Fulcrum screw for the clamp that holds a plane's blade. The clamp plate has a keyhole: it drops over the screw's head, slides under it, and is then levered up against it with about 400 N.

Heights are from the face that the screw enters.
- Thread in the cast iron: 9/32-24 (7.14 mm, pitch 1.058 mm), 9.7 mm of it full, blind.
- The plate's seat for the head is at 16 mm, 11 mm across and 0.5 mm deep. The keyhole's slot is 7.5 mm wide and its eye 12.5 mm.
- The blade, with an 11.11 mm wide slot, is lifted off over the head while the screw stays in.
- The user sets the clamping force by turning the screw, and needs some adjustment both ways.

Needed: 8,000 a year.

The head's diameter is caught between the blade and the keyhole. It must pass an 11.11 mm slot and sink into an 11 mm seat, yet hold on both sides of a 7.5 mm slot. At 10.7 mm it does all three, with 1.6 mm of bearing each side.

With the seat at 16 mm, a 24 mm shank puts 8 mm into the iron, or 7.6 turns. That leaves 1.7 mm before the full thread ends, plenty for setting the force. The load is light for the thread: 400 N on a 5.8 mm root is 15 MPa.

So soft steel will do, cold headed with a rolled thread and blackened. The domed head is 4.8 mm high, which leaves 3 mm of metal under the screwdriver slot. One pitch of relief under the head lets the thread run out before it.

CAD program (CadQuery, mm):

```python
"""Cap screw. z = 0 is the underside of its head, 16 mm above the face that the screw enters."""

import math
import cadquery as cq

FINE = (7.14, 1.058)  # 9/32-24
SLOT_W = 1.2
SLOT_DEPTH = 1.8
CAP_SCREW = (FINE, 24, 10.7, 4.8, 2)


def screw(thread, length, d, height, rim):
    """A slotted screw with a rolled thread; its head is domed above the rim."""
    thread_d, pitch = thread
    neck = (thread_d - 0.65 * pitch) / 2
    rise = height - rim
    dome_r = ((d / 2) ** 2 + rise**2) / (2 * rise)
    dome_mid = (d / 4, height - dome_r + math.sqrt(dome_r**2 - (d / 4) ** 2))
    body = (
        cq.Workplane("XZ")
        .moveTo(0, -length)
        .lineTo(thread_d / 2, -length)
        .lineTo(thread_d / 2, -pitch)
        .lineTo(neck, -pitch)
        .lineTo(neck, 0)
        .lineTo(d / 2, 0)
        .lineTo(d / 2, rim)
        .threePointArc(dome_mid, (0, height))
        .close()
        .revolve(360, (0, 0), (0, 1))
    )
    slot = (
        cq.Workplane("XY", origin=(0, 0, height - SLOT_DEPTH))
        .box(d + 1, SLOT_W, SLOT_DEPTH, centered=(True, True, False))
    )
    return body.cut(slot)


result = screw(*CAP_SCREW)
```
